Between a breaker's frame and the edge of the cubicle's opening there is a gap on the left, which has to be closed over nearly the full height. x from the centreline, y back from the truck's front face, z up.
- The outer edge must lie between x -315 and -322, from z 90 or lower to z 615 or higher.
- The frame's side is at x -290, up to a roof at z 485, with M5 weld nuts at y 86, z 130, 280 and 460.
- The front cover wraps that side back to y 65. Its bolt heads stand out to x -296.2 and must stay reachable.
- Above the roof a shield has its front face at y 68, with an M5 through-bolt at x -301, z 501. Overlap it by at least 30 mm.
- It carries no load beyond handling. 1,500 a year.

A Z section reaches from the frame's side to the opening's edge in one piece of 2 mm DC01, laser cut and bent. One leg lies on the frame from behind the cover to y 101 and has three 5.5 mm holes. The web at y 66 to 68 bridges outward to x -319, and the other leg runs forward to y 17. That forward leg stiffens the free edge and leaves about 25 mm beside the cover for its bolts.

Above the roof there is no side to lie on. There the rear leg stops, and the web instead extends inward to x -276, flat on the shield's front: an overlap of 43 mm, with one bolt hole. A 4 mm break in the sheet at roof height separates the two shapes, so the lower bend can be made without tearing the upper part.

The baffle runs from z 82 to 624. Its edges are broken by 0.3 before coating.

The model, in CadQuery:

```python
"""Left baffle."""

import cadquery as cq

CLEAR = {3: 3.4, 4: 4.5, 5: 5.5, 6: 6.6, 8: 9, 10: 11, 12: 13.5, 16: 17.5}
EDGE_BREAK = 0.3  # on pieces too large to tumble
FRAME_X = 290
ROOF_Z = 485
SHIELD_T = 2
SHIELD_X = 319
SHIELD_Y = 68
BAFFLE_FRONT, BAFFLE_BACK, BAFFLE_ZS, BAFFLE_IN = 17, 101, (82, 624), 276
BAFFLE_SCREWS = [(86, z) for z in (130, 280, 460)]
BAFFLE_BOLT = (301, 501)


def cut_edges(sheet, thick):
    """The edges that a hand meets on a folded sheet: its rim. They are raw as it comes from the laser."""
    rim = sheet.faces().filter(
        lambda f: f.geomType() == "PLANE" and 2 * f.Area() <= thick * f.outerWire().Length()
    )
    return rim.edges().filter(lambda e: abs(e.Length() - thick) > 1e-4)


def make_right_baffle(raw=False):
    t = SHIELD_T
    inner, outer = t, 2 * t  # bend radii
    seam = FRAME_X + 5
    floor = cq.Workplane("XY", origin=(0, 0, BAFFLE_ZS[0]))

    angle = (
        floor.moveTo(SHIELD_X, BAFFLE_FRONT)
        .lineTo(SHIELD_X, SHIELD_Y - outer)
        .tangentArcPoint((-outer, outer))
        .lineTo(seam, SHIELD_Y)
        .lineTo(seam, SHIELD_Y - t)
        .lineTo(SHIELD_X - t - inner, SHIELD_Y - t)
        .tangentArcPoint((inner, -inner))
        .lineTo(SHIELD_X - t, BAFFLE_FRONT)
        .close()
        .extrude(BAFFLE_ZS[1] - BAFFLE_ZS[0])
    )
    upper = cq.Workplane("XY", origin=(BAFFLE_IN, SHIELD_Y - t, ROOF_Z + 2)).box(
        seam - BAFFLE_IN, t, BAFFLE_ZS[1] - ROOF_Z - 2, centered=False
    )
    flange = (
        floor.moveTo(seam, SHIELD_Y - t)
        .lineTo(FRAME_X + outer, SHIELD_Y - t)
        .tangentArcPoint((-outer, outer))
        .lineTo(FRAME_X, BAFFLE_BACK)
        .lineTo(FRAME_X + t, BAFFLE_BACK)
        .lineTo(FRAME_X + t, SHIELD_Y + inner)
        .tangentArcPoint((inner, -inner))
        .lineTo(seam, SHIELD_Y)
        .close()
        .extrude(ROOF_Z - 2 - BAFFLE_ZS[0])
    )
    screws = (
        cq.Workplane("YZ", origin=(FRAME_X, 0, 0))
        .pushPoints(BAFFLE_SCREWS)
        .circle(CLEAR[5] / 2)
        .extrude(t)
    )
    bolt = (
        cq.Workplane("XZ", origin=(0, SHIELD_Y, 0))
        .center(*BAFFLE_BOLT)
        .circle(CLEAR[5] / 2)
        .extrude(t)
    )

    baffle = angle.union(upper).union(flange).cut(screws).cut(bolt)
    if not raw:
        baffle = cut_edges(baffle, t).chamfer(EDGE_BREAK)
    return baffle


raw = False

right = make_right_baffle(raw)
result = right.mirror("YZ")
```
